A winch swivels between two plates, with a bearing housing at each end. It is slid in sideways with its housings already on, so nothing can stand out of them at that moment. The part wanted here then lines one housing up with its plate, from outside.

- Plate: 6 mm thick, with a 24.00 mm hole and clearance holes for M4 screws 16.5 mm to each side of its centre.
- Housing, against the plate's inner face: 44 mm across, with a 24.00 mm recess 3.3 mm deep, chamfered 0.5 mm at its mouth, and M4 threads behind the plate's holes.
- The swivel's pin ends 5 mm from the plate's inner face.
- Side load from the bearing: up to 850 N.
- Open to rain. The swivel's axis is upright, and its sealed bearing lies 6 mm behind the plate's inner face. Forty a year, half of them above a winch and half below.

Because the housing arrives flat against the plate, the locating shoulder has to come through the plate afterwards. A flanged ring does this, and the two housing screws clamp it.

It is turned from 6061-T6 in one setting, so that pilot and flange are square. The pilot is 23.96 mm, 0.04 mm under both holes: it pushes in by hand and leaves little play. It reaches 9 mm from the flange, through the 6 mm plate and 3 mm into the housing, and stops 2 mm short of the pin.

After the chamfers on both parts, 2 mm of that length bears. At 850 N the pressure is 850 / (24 × 2) = 18 MPa, low for this alloy.

A 20 mm bore lightens the ring and leaves a 2 mm wall. It stops at the flange, which closes it with a 1.5 mm floor. Bored right through, the ring is a cup without a drain above a winch: rain stands in it on the bearing, whose seal keeps out splashes but not standing water. The twenty upper rings go on with a film of neutral-cure silicone under the flange and the screw heads, which keeps rain from creeping in there. Below a winch the floor would hold any water that gets past the bearing, so those twenty rings have a 5 mm drain in its middle; the model builds the closed ring, and the other with `drained=True`. Besides closing the bore, the flange only spreads the screws' clamping, so 1.5 mm is enough; it matches the housing's 44 mm.

The model, in build123d:

```python
"""Swivel spigot."""

from functools import cache
from build123d import *

FORK_T = 6
HOUSING_D = 44
HOUSING_PILOT = 24
PILOT_H = 3
HOUSING_SCREW_R = 16.5
RING_BORE = 20
DRAIN_D = 5  # only in the rings below a winch
SPIGOT_T = 1.5
CLEAR = {2.5: 2.9, 3: 3.4, 4: 4.5, 5: 5.5, 6: 6.6}
EDGE, LEAD_IN = 0.3, 0.5
UP = (Align.CENTER, Align.CENTER, Align.MIN)
CUT = Mode.SUBTRACT


def rod(d, z0, z1, mode=Mode.ADD):
    with Locations((0, 0, z0)):
        Cylinder(d / 2, z1 - z0, align=UP, mode=mode)


def bore(d, z0, z1):
    rod(d, z0, z1, CUT)


def contour(*corners):
    """A turned outline from corners (diameter, z) or (diameter, z, chamfer), as (radius, z) points."""
    spots, points = [Vector(c[0] / 2, c[1]) for c in corners], []
    for k, corner in enumerate(corners):
        neighbours = (spots[k - 1], spots[(k + 1) % len(spots)]) if len(corner) > 2 else ()
        points += [spots[k] + (n - spots[k]).normalized() * corner[2] for n in neighbours] or [spots[k]]
    return [(p.X, p.Y) for p in points]


def half_section(points):
    with BuildSketch(Plane.XZ) as section:
        with BuildLine():
            Polyline(*points, close=True)
        make_face()
    return section.sketch


HOUSING_SCREWS = [(0, HOUSING_SCREW_R), (0, -HOUSING_SCREW_R)]


def ring_section(flange):
    pilot = HOUSING_PILOT - 0.04
    return contour((0, -flange), (HOUSING_D, -flange, EDGE), (HOUSING_D, 0), (pilot, 0), (pilot, FORK_T + PILOT_H, LEAD_IN), (RING_BORE, FORK_T + PILOT_H),
                   (RING_BORE, 0), (0, 0))


def centring_ring(flange, drained):
    """Its flange lies on the plate at z = 0 and closes the bore, and its pilot reaches through the plate into the housing."""
    with BuildPart() as ring:
        revolve(half_section(ring_section(flange)), Axis.Z)
        with Locations(*HOUSING_SCREWS):
            bore(CLEAR[4], -flange, 0)
        if drained:
            bore(DRAIN_D, -flange, 0)
    return ring.part


@cache
def make_swivel_spigot(drained=False):
    """Closed against rain above a winch, drained below one."""
    return centring_ring(SPIGOT_T, drained)


result = make_swivel_spigot()
```
